The last pinion of a servo drives the output gear and sees the highest tooth force in the train. It turns on a fixed pin. Heights from its lower end as installed:
- Output gear: bronze, 35 teeth, module 0.7, 25°, profile shift −0.1, cut without backlash, at 16.45 mm centres, from 0 to 7.1 mm.
- Driving wheel: 3.2 mm thick, from 7.6 to 10.8 mm, on this axis; it will be broached to suit and must not slip.
- Pin: hardened, Ø3 h5, greased.
- Thrust faces at −0.1 and 10.9 mm.
- Torque 1.2 N m at stall, both ways; speed to 140 rpm.
- Backlash at the output gear: 0.05 mm.
- 20,000 pieces a year.

Stall puts about 1.2 / 0.0042 m = 286 N on the teeth, friction losses included, spread over 7.1 mm of face. The pinion turns almost three times for each turn of the output, so it gets the harder surface: 16MnCr5, hobbed, case-hardened and ground.

The centres give 47 − 35 = 12 teeth. At 25° these are free of undercut, and +0.1 of shift matches the output gear. All the 0.05 mm of backlash comes off this pinion's teeth, since the gear has none.

The root circle of 6.79 mm leaves 1.9 mm of steel round the 3.03 mm bore. Teeth run the full 10.8 mm. At the wheel's end they are turned down from 9.94 to 8.5 mm over 3.2 mm, and this toothed spigot takes the drive by its flanks. The shoulder stops the wheel 0.5 mm clear of the output gear.

The model, in build123d:

```python
"""Third pinion, drawn upside down: z = 0 is the wheel's end, which lies 10.8 mm up as installed."""

from collections import namedtuple
from math import acos, cos, pi, radians, sin, tan
from build123d import *

Gear = namedtuple("Gear", "module teeth shift backlash pressure_angle", defaults=(0.0, 20))
PINION_3 = Gear(0.7, 12, 0.1, 0.05, 25)
CENTRE_PIN_L = 20
PIN_END_PLAY = 0.5
BUSH_L = 2.4
LOWER_BUSH_Z = 36.0
PIN_CEILING_Z = LOWER_BUSH_Z + CENTRE_PIN_L + PIN_END_PLAY
UPPER_BUSH_Z = PIN_CEILING_Z - BUSH_L
FLOAT = 0.1
PINION_BORE = 3.03
GEAR_EDGE = 0.2
WHEEL_3_T = 3.2
SPIGOT_3_D = 8.5
PINION_1_L = 4.6
GEAR_1_Z = LOWER_BUSH_Z + BUSH_L + FLOAT
GEAR_3_Z = GEAR_1_Z + PINION_1_L + FLOAT
PINION_3_L = UPPER_BUSH_Z - FLOAT - GEAR_3_Z


def turned(profile):
    """A profile of (radius, z) revolved about z."""
    with BuildPart() as body:
        with BuildSketch(Plane.XZ):
            with BuildLine():
                Polyline(*profile, close=True)
            make_face()
        revolve(axis=Axis.Z)
    return body.part


def polar(radius, angle):
    return radius * cos(angle), radius * sin(angle)


def tip_d(gear):
    return gear.module * (gear.teeth + 2 + 2 * gear.shift)


def root_d(gear):
    return gear.module * (gear.teeth - 2.5 + 2 * gear.shift)


def base_d(gear):
    return gear.module * gear.teeth * cos(radians(gear.pressure_angle))


def half_tooth(gear, radius):
    """Half the angle that an involute tooth takes at that radius."""
    at_pitch, here = radians(gear.pressure_angle), acos(min(base_d(gear) / 2 / radius, 1))
    thickness = gear.module * (pi / 2 + 2 * gear.shift * tan(at_pitch)) - gear.backlash
    return thickness / (gear.module * gear.teeth) + tan(at_pitch) - at_pitch - tan(here) + here


def gap_edges(gear):
    """The floor and flanks of the gap that follows the tooth on +x, and the two points at which they leave the blank."""
    root, tip, pitch = root_d(gear) / 2, tip_d(gear) / 2 + 0.02, 2 * pi / gear.teeth
    start = max(root, base_d(gear) / 2)
    radii, foot = (start, start + 0.4 * (tip - start), tip), half_tooth(gear, start)
    falling = [polar(r, half_tooth(gear, r)) for r in radii]
    rising = [polar(r, pitch - half_tooth(gear, r)) for r in radii]
    with BuildLine() as gap:
        ThreePointArc(*falling)
        ThreePointArc(polar(root, foot), polar(root, pitch / 2), polar(root, pitch - foot))
        ThreePointArc(*rising)
        if start > root:
            Line(polar(root, foot), falling[0])
            Line(polar(root, pitch - foot), rising[0])
    return gap.edges(), Vector(falling[-1]), Vector(rising[-1])


def tooth_gaps(gear):
    """What the hob takes from a blank."""
    edges, first, last = gap_edges(gear)
    land = Edge.make_line((first.X, -first.Y), first)
    teeth = Wire([edge.rotate(Axis.Z, k * 360 / gear.teeth) for k in range(gear.teeth) for edge in (land, *edges)])
    return Face(Wire.make_circle(tip_d(gear) / 2 + 1), [teeth])


def pinion_outline(gear, length, spigot_d, spigot_l):
    r, s = tip_d(gear) / 2, spigot_d / 2
    return [(s - GEAR_EDGE, 0), (s, GEAR_EDGE), (s, spigot_l), (r, spigot_l), (r, length - GEAR_EDGE), (r - GEAR_EDGE, length)]


gear = PINION_3
length = PINION_3_L
spigot_d = SPIGOT_3_D
spigot_l = WHEEL_3_T

with BuildPart() as part:
    add(turned([(PINION_BORE / 2, 0), *pinion_outline(gear, length, spigot_d, spigot_l), (PINION_BORE / 2, length)]))
    extrude(tooth_gaps(gear), length, dir=(0, 0, 1), mode=Mode.SUBTRACT)

result = part.part
```
